Joins a robot's forearm to its roll reducer. Datum: the reducer's output face, z = 0, forearm side positive.

- Output: Ø76, twelve M4 threads 7 deep on Ø57.
- The fixed case round it: a Ø90 nose up to z = −3, and M4 screw heads on Ø102, which stand on its Ø115 flange at z = −12 and reach up to z = −8. Paint should not settle there.
- Forearm: Ø114 flange, 10 thick, with a Ø72 spigot 3.5 long that is hollow to clear screw heads. Eight M6 × 20 on Ø98, and a Ø5 × 16 dowel midway between two of them.
- A Ø20 plastic cable tube is pressed through the middle and held by a circlip on the forearm side.
- Loads: 88 N m twist and at most 412 N m bending.
- A zero mark is needed on the rim, on top in the home position.
- Hosed daily. 300 a year.

Two bolt circles of different size have to be joined on one axis, with a bore through it. That is turned work, and 6061-T6 keeps the forearm light.

The disc is Ø116 and puts the forearm 15 mm from the output. A Ø72 recess, 4 deep, centres the forearm and takes the circlip and the M4 heads. Under those heads are 11 mm of metal, so M4 × 16 screws reach 5 into the output. Bending of 412 N m loads the worst of them with 2 × 412 / (12 × 0.0285) = 2.4 kN, which their preload must exceed.

Toward the reducer the rim runs on as a skirt to z = −7. It clears the case's screw heads by 1 mm and passes the Ø90 nose with 1 mm all round, so spray has no straight way to the output's edge. A skirt alone would stop 5 mm short of the case's flange, and spray from the side would reach the screw heads. So a lip runs on outside the heads, Ø116 over Ø111 and down to z = −11. It clears both heads and flange by 1 mm, and that 1 mm is all that stays open from the side.

The M6 threads are 12 deep and blind. A Ø3 hole in the rim marks zero. The faces toward the output and the forearm are set in liquid gasket, which keeps hose water from the cables.

CAD program (FreeCAD, mm):

```python
"""J4 flange. Joins the forearm to the J4 output, which lies at z = 0, and shrouds the reducer's screws."""

import math
import FreeCAD as App
import Part
from FreeCAD import Vector

LEAD = 0.5  # lead-in chamfer of seats and spigots
J7 = 0.01
PITCH = {3: 0.5, 4: 0.7, 5: 0.8, 6: 1, 8: 1.25, 10: 1.5, 12: 1.75, 16: 2, 20: 2.5}  # ISO 261 coarse
CLEAR = {3: 3.4, 4: 4.5, 5: 5.5, 6: 6.6, 8: 9, 10: 11, 16: 18, 20: 22}  # ISO 273
POINT = math.tan(math.radians(90 - 118 / 2))  # height of a drill's point over its radius


class MARK:
    """A pair of these holes across each joint lines up at its zero."""

    d, depth, over = 3, 2.5, 3


class SW4:
    """The J4 reducer: its output, and how far that stands from the reducer's seat."""

    out, face = 76, 21
    out_circle, out_screws, out_m = 57, 12, 4


class ELBOW:
    """The elbow's front face, which seats the reducer."""

    front = 122


class J4_SLEEVE:
    """The cable tube."""

    seat = 20


class J4_FLANGE:
    """This part; start, step and end are measured from J3, along J4."""

    od, start, step, end = 116, 132, 136, 158
    lip, skirt = 111, 92
    recess, recess_h = 72, 4
    circle, screws, m, thread = 98, 8, 6, 12


class TUBE:
    """The forearm's dowel."""

    dowel, dowel_l = 5, 16


Y, Z = Vector(0, 1, 0), Vector(0, 0, 1)


def facing(at, way):
    """A face at a point; its z points out of the metal."""
    return App.Placement(Vector(*at), App.Rotation(Z, way))


def ring(face, circle, count, start=0):
    return [
        face
        * App.Placement(Vector(0, 0, 0), App.Rotation(Z, start + 360 * k / count))
        * App.Placement(Vector(circle / 2, 0, 0), App.Rotation())
        for k in range(count)
    ]


def output_screws(face, unit):
    return ring(face, unit.out_circle, unit.out_screws, 180 / unit.out_screws)


def between_screws(face, circle, count):
    return ring(face, circle, count, 180 / count)[0]


def spun(points):
    """The solid that an outline of (radius, z) sweeps round Z."""
    outline = [Vector(p[0], 0, p[1]) for k, p in enumerate(points) if p != points[k - 1]]
    return Part.Face(Part.makePolygon(outline + outline[:1])).revolve(Vector(0, 0, 0), Z, 360)


def tap_drill(m):
    return round(m - PITCH[m] + 0.01, 1)


def ream_drill(d):
    return round(d - (0.2 if d < 13 else 0.5), 1)


def drilled(m, depth):
    """How deep the hole under a blind thread is drilled."""
    return depth + max(3 * PITCH[m], 2)


def Bore(d, depth, lead=0):
    """A flat-bottomed hole below a face, with its lead-in."""
    return spun([(0, 0), (d / 2 + lead, 0), (d / 2, -lead), (d / 2, -depth), (0, -depth)])


def Tapped(m, depth):
    """A thread at its major diameter, with the drilled hole and its point below."""
    r, end = tap_drill(m) / 2, -drilled(m, depth)
    return spun([(0, 0), (m / 2, 0), (m / 2, -depth), (r, -depth), (r, end), (0, end - r * POINT)])


def Reamed(d, depth, grip, deeper=1):
    """A blind hole that grips a pin of d, with its lead-in, drilled a little deeper."""
    r, d, end = ream_drill(d) / 2, d - grip, -depth - deeper
    return spun([(0, 0), (d / 2 + 0.3, 0), (d / 2, -0.3), (d / 2, -depth), (r, -depth), (r, end), (0, end - r * POINT)])


def Drilled(d=MARK.d, depth=MARK.depth, over=MARK.over):
    """A blind hole with the drill's point; as it stands, a zero mark."""
    return spun([(0, over), (d / 2, over), (d / 2, -depth), (0, -depth - d / 2 * POINT)])


def cut(part, hole, *places):
    """The part with this hole at each of the places."""
    for place in places:
        part = part.cut(hole.transformed(place.toMatrix()))
    return part


J4_OUTPUT_X = ELBOW.front + SW4.face

f = J4_FLANGE
low, step, high = f.start - J4_OUTPUT_X, f.step - J4_OUTPUT_X, f.end - J4_OUTPUT_X
top = facing((0, 0, high), Z)

r = f.od / 2
flange = spun([(0, low), (r - 1, low), (r, low + 1), (r, high - 1), (r - 1, high), (0, high)])
flange = cut(flange, Bore(f.lip, step - low), facing((0, 0, low), -Z))  # the lip stands outside the case's screw heads
flange = cut(flange, Bore(f.skirt, -step - 2.5), facing((0, 0, step), -Z))
flange = cut(flange, Bore(SW4.out, 2.5, LEAD), facing((0, 0, -2.5), -Z))
flange = cut(flange, Bore(J4_SLEEVE.seat, high, 0.25), facing((0, 0, 0), -Z))
flange = cut(flange, Bore(f.recess, f.recess_h, LEAD), top)
flange = cut(flange, Bore(CLEAR[SW4.out_m], high - f.recess_h), *output_screws(facing((0, 0, high - f.recess_h), Z), SW4))
flange = cut(flange, Tapped(f.m, f.thread), *ring(top, f.circle, f.screws))
flange = cut(flange, Reamed(TUBE.dowel, TUBE.dowel_l / 2, grip=J7), between_screws(top, f.circle, f.screws))
flange = cut(flange, Drilled(), facing((0, f.od / 2, -2), Y))

result = flange
Part.show(result)
```
